The back of a prosthetic shin needs a removable cover over its damper and pivot pins. Positions are from the knee axis. The cover continues the frame's outer surface, which is 69 mm wide and reaches 39 mm behind the axis at 45 mm below it, down to about 169 mm below. It meets the frame along a seam that starts at a round cheek of 18.5 mm radius about the axis, 14 mm behind and 12 below, comes forward to within 1 mm of the axis at 98 to 120 below, and runs back to 21 behind at 169 below. The frame's side ledges are 51 mm across, with blind holes of 4 mm, 1.5 mm deep, at 8 mm behind and 58 below, and at 6.5 behind and 100 below. At full bend the socket swings in behind the knee, and at 41 mm behind the axis it reaches 39 mm down. The damper rocks inside the cover: at 33° of bend its two motors, 12 mm either side of the middle, reach 36 mm behind the axis at 66 mm below. Sweat, rain and knocks; opened by hand for service; 200 a year.

Here the socket and the motors decide the outline: I leave the upper back open down to about 72 mm below the axis, so that the socket swings in freely and the motors rock clear of the edge. The rest is a shell 1.8 mm thick, flush with the frame, with a 0.3 mm gap at the seam. For the socket alone, an edge at 67 mm would do, but it would clear the rocking motors by only about 0.3 mm, no more than a nylon print may be out, so they could rub at every step. The edge 5 mm lower leaves them 1 mm.

Four posts inside carry 3.8 mm studs that click 0.7 mm deep into the frame's holes. A ramp leads each one in. A wide open shell spreads easily, so the holding flank is steep, at 65°, and still lets go at a firm pull. A notch of 5.5 mm radius on the inner side takes a fingernail.

Printing in PA12 suits this: the posts and undercuts would need slides in a mould, and nylon bends at the clips without cracking. It is painted white.

The part in build123d (millimetres):

```python
"""Calf cover."""

import math
from functools import cache
from itertools import accumulate
from build123d import *

REBATE_HALF = 25.5
CHEEK_R = 18.5
SHIN_ROWS = [(-186, -15, 25, 20.5, 5, 2, 2), (-174, -20.5, 30, 23, 5, 2.1, 2.1), (-158, -26, 34, 26.5, 5, 2.2, 2.2), (-135, -31, 38, 29.5, 4, 2.4, 2.3),
             (-105, -35.5, 41.5, 32, 3, 2.6, 2.3), (-75, -38.5, 43.5, 34, 2, 2.8, 2.3), (-45, -39, 44, 34.5, 1, 2.8, 2.4), (-15, -36, 42.5, 33.5, 0, 2.8, 2.7),
             (5, -35, 39.5, 32.5, 0, 3, 3), (15, -34, 36.5, 31.5, 0, 3, 3), (25, -32, 31, 28.5, 0, 3, 3)]
REAR_SEAM = [(-13.7, -12.4), (-8.8, -20.5), (-5.4, -34), (-3.2, -51), (-1.2, -74), (0.3, -98), (0.6, -120), (-2.5, -139.5), (-7.5, -154.5), (-13.5, -163.5), (-21, -168.5), (-34, -171)]
CALF_NOTCH = [(-18.5, -9.5), (-18.3, -18), (-19, -30), (-20.7, -43.5), (-24, -54), (-29.5, -66), (-35, -70.5), (-44, -72)]  # lets the socket swing in, and ends low enough to clear the rocking motors
COVER_WALL, SEAM_GAP = 1.8, 0.3
CALF_CLIPS = [(-8, -58), (-6.5, -100)]
CLIP_D = 4
CLIP_BARB = 0.7
CALF_FLANK = 65
CALF_NAIL = (2.5, -79)
NAIL_R = 5.5


def rounded(points):
    """A face through corners (x, y) or (x, y, radius)."""
    ends = []
    for a, b, c in zip(points[-1:] + points[:-1], points, points[1:] + points[:1]):
        corner = Vector(*b[:2])
        back, on = (Vector(*a[:2]) - corner).normalized(), (Vector(*c[:2]) - corner).normalized()
        r, half = b[2] if len(b) > 2 else 0, math.radians(back.get_angle(on)) / 2
        reach = r / math.tan(half) if r else 0
        ends.append((corner + back * reach, r and corner + (back + on).normalized() * (r / math.sin(half) - r), corner + on * reach))
    edges = []
    for (start, crown, end), following in zip(ends, ends[1:] + ends[:1]):
        if isinstance(crown, Vector):
            edges.append(Edge.make_three_point_arc(start, crown, end))
        edges.append(Edge.make_line(end, following[0]))
    return upward(Face(Wire(edges)))


def upward(face):
    return face if face.normal_at().Z > 0 else -face


def beside(curve, *corners):
    """The face between a smooth curve and the straight lines that close it."""
    path = [curve[-1], *corners, curve[0]]
    return upward(Face(Wire([Edge.make_spline([Vector(*p) for p in curve]), *(Edge.make_line(a, b) for a, b in zip(path, path[1:]))])))


def shifted(curve, by):
    """The curve's points moved to the left of its run."""
    runs = [Vector(*curve[min(k + 1, len(curve) - 1)]) - Vector(*curve[max(k - 1, 0)]) for k in range(len(curve))]
    return [(x - by * run.Y / run.length, y + by * run.X / run.length) for (x, y), run in zip(curve, runs)]


def half_section(profile):
    """A turned piece's half section through (radius, z); a third number is the radius of the arc that leads there, positive anticlockwise."""
    edges = []
    for a, b in zip(profile[-1:] + profile[:-1], profile):
        start, end = Vector(*a[:2]), Vector(*b[:2])
        if len(b) > 2:
            chord = end - start
            rise = b[2] - math.copysign(math.sqrt(b[2] ** 2 - chord.length ** 2 / 4), b[2])
            edges.append(Edge.make_three_point_arc(start, (start + end) / 2 + Vector(chord.Y, -chord.X).normalized() * rise, end))
        else:
            edges.append(Edge.make_line(start, end))
    return Plane.XZ * Face(Wire(edges))


def across(face, half=100):
    """A side outline, drawn out to both sides."""
    return Solid.extrude(Plane.XZ.offset(-half) * face, (0, -2 * half, 0))


def polar(r, angle):
    return r * math.cos(math.radians(angle)), r * math.sin(math.radians(angle))


def even(rows, count):
    """Rows at even steps, on curves that pass through the given ones and never overshoot them."""
    steps = [math.hypot(b[0] - a[0], max(abs(v - u) for u, v in zip(a[1:4], b[1:4]))) for a, b in zip(rows, rows[1:])]
    rates = [[(v - u) / h for u, v in zip(a, b)] for a, b, h in zip(rows, rows[1:], steps)]
    slopes = [rates[0], *([2 * p * q / (p + q) if p * q > 0 else 0 for p, q in zip(a, b)] for a, b in zip(rates, rates[1:])), rates[-1]]
    starts, out = [0, *accumulate(steps)], []
    for i in range(count):
        s = i * starts[-1] / (count - 1)
        k = max(j for j in range(len(steps)) if starts[j] <= s)
        t, h = (s - starts[k]) / steps[k], steps[k]
        out.append([(1 + 2 * t) * (1 - t) ** 2 * a + t * (1 - t) ** 2 * h * p + t * t * (3 - 2 * t) * b + t * t * (t - 1) * h * q
                    for a, b, p, q in zip(rows[k], rows[k + 1], slopes[k], slopes[k + 1])])
    return out


def level_section(z, rear, front, half, mid, full_rear, full_front, slope=0, count=20):
    points = []
    for k in range(count):
        c, s = polar(1, 360 * k / count)
        n, deep = (full_front, front - mid) if c > 0 else (full_rear, mid - rear)
        r = (abs(c) ** n + abs(s) ** n) ** (-1 / n)
        points.append(Vector(mid + deep * r * c, half * r * s, z - half * r * s * math.tan(math.radians(slope))))
    return Wire([Edge.make_spline([*points, points[0]], [Vector(0, points[1].Y, points[1].Z - z)] * 2, parameters=list(range(count + 1)), scale=False)])


@cache
def hull(rows, inset=0.0, count=14):
    """The smooth solid through level sections, or the one that lies inset inside it."""
    rows, sections = even(rows, count), []
    for k, (z, rear, front, half, *rest) in enumerate(rows):
        a, b = rows[max(k - 1, 0)], rows[min(k + 1, count - 1)]
        less = [inset * math.hypot(1, (b[i] - a[i]) / (b[0] - a[0])) for i in (1, 2, 3)]
        sections.append(level_section(z, rear + less[0], front - less[1], half - less[2], *rest))
    return Solid.make_loft(sections)


def shin_skin(inset=0.0):
    return hull(tuple(SHIN_ROWS), inset)


AHEAD = (1, 0, 0)
LEFT = (0, 1, 0)
SIDES = (-1, 1)


def behind_seam(gap=0.0):
    seam = shifted(REAR_SEAM, -gap)
    return beside(seam, (-60, seam[-1][1]), (-60, 0), (-25, 0))


def cover_clips(places, going, flank):
    """Posts from the cover's wall, each with a stud that clicks into the frame's ledge: a flat ramp leads it in, and a flank that runs right to the shoulder lets go at a firm pull."""
    r, play, run = CLIP_D / 2 - 0.1, 0.2, 1 / math.tan(math.radians(flank))
    post = Solid.revolve(half_section([(0, -CLIP_BARB), (r - CLIP_BARB * run, -CLIP_BARB), (r + play * run, play), (3, play), (3, 15), (0, 15)]), 360, Axis.Z)
    post -= across(rounded([(-0.3, -CLIP_BARB), (3.2, 3 * play), (3.2, -2), (-0.3, -2)]))
    return [(Plane((x, side * REBATE_HALF, z), going, (0, side, 0)) * post) & shin_skin(COVER_WALL / 2) for x, z in places for side in SIDES]


def nail_notch(x, z):
    return Solid.make_cylinder(NAIL_R, 50, Plane((x, 0, z), z_dir=LEFT))


with BuildPart() as piece:
    add(shin_skin())
    add(shin_skin(COVER_WALL), mode=Mode.SUBTRACT)
    add(across(behind_seam(SEAM_GAP)), mode=Mode.INTERSECT)
    add(across(beside(CALF_NOTCH, (-70, CALF_NOTCH[-1][1]), (-70, 10), (-5, 10), (-5, -11), (-14, -13))), mode=Mode.SUBTRACT)
    add(Solid.make_cylinder(CHEEK_R + SEAM_GAP + 0.1, 100, Plane.XZ.offset(-50)), mode=Mode.SUBTRACT)
    add(nail_notch(*CALF_NAIL), mode=Mode.SUBTRACT)
    add(cover_clips(CALF_CLIPS, AHEAD, CALF_FLANK))

result = piece.part
```
